A crate platform hangs on four chains. You're designing the long rim member; there is one on each side, so 600 a year.

Measure from its middle. Eye bolts, M6 with a 30 mm shank, stand upright 370 mm each way and carry the chains. Five cross bars lie underneath at 0, 135 and 270 mm each way. The end members, 20 mm square, butt against its inner face 315 mm each way. The two sides' centre lines are 430 mm apart. The member may reach 420 mm from its middle at most.

The load is 100 kg, spread over the bars, and may sit 100 mm towards one side. Tightening the eye bolts mustn't dent the member. It gets wet, knocked and scraped daily.

With the load off centre, one side takes 981 x 315 / 430 = 719 N. Between eyes 740 mm apart, and with the bars where they are, the middle sees 75 N m. A 20 x 20 x 1.5 mm square tube of S235 has a section modulus of about 580 mm³, so the stress is some 130 MPa, little more than half of yield. It also matches the end members' height.

The tube is sawn to 780 mm, 20 mm beyond each eye, and drilled. It needs no other work, and its open ends let zinc in and out when the welded platform is galvanised.

Each eye bolt has two different holes. The top wall has 6.6 mm for the bolt. The bottom wall has 10.5 mm, so that a 10 mm spacer sleeve can go up inside to the top wall. The nut then pulls on the sleeve and clamps only the top wall, and the tube isn't crushed however tight the nut is.

The part in FreeCAD (millimetres):

```python
"""Platform side. Rim of a long side, with an eye bolt at each corner. A sleeve goes in from below, so that the nut clamps the top wall and doesn't crush the tube."""

import FreeCAD as App
import Part
from FreeCAD import Vector

DECK_EYE_X = 370
DECK_L = 780
TUBE = 20
TUBE_WALL = 1.5
SLEEVE_D = 10
CLEAR = {3: 3.4, 4: 4.5, 5: 5.5, 6: 6.6, 8: 9}  # holes for screws


def rounded_bar(size, radius, length):
    bar = Part.makeBox(length, size, size, Vector(-length / 2, -size / 2, -size / 2))
    return bar.makeFillet(radius, [e for e in bar.Edges if abs(e.Length - length) < 1e-6])


def square_tube(size, wall, length):
    outer = rounded_bar(size, 2 * wall, length)
    inner = rounded_bar(size - 2 * wall, wall, length)
    return outer.cut(inner)


SLEEVE_HOLE = SLEEVE_D + 0.5

tube = square_tube(TUBE, TUBE_WALL, DECK_L)
for x in (-DECK_EYE_X, DECK_EYE_X):
    tube = tube.cut(Part.makeCylinder(CLEAR[6] / 2, TUBE, Vector(x, 0, 0)))
    tube = tube.cut(Part.makeCylinder(SLEEVE_HOLE / 2, TUBE, Vector(x, 0, -TUBE)))

result = tube
Part.show(result)
```
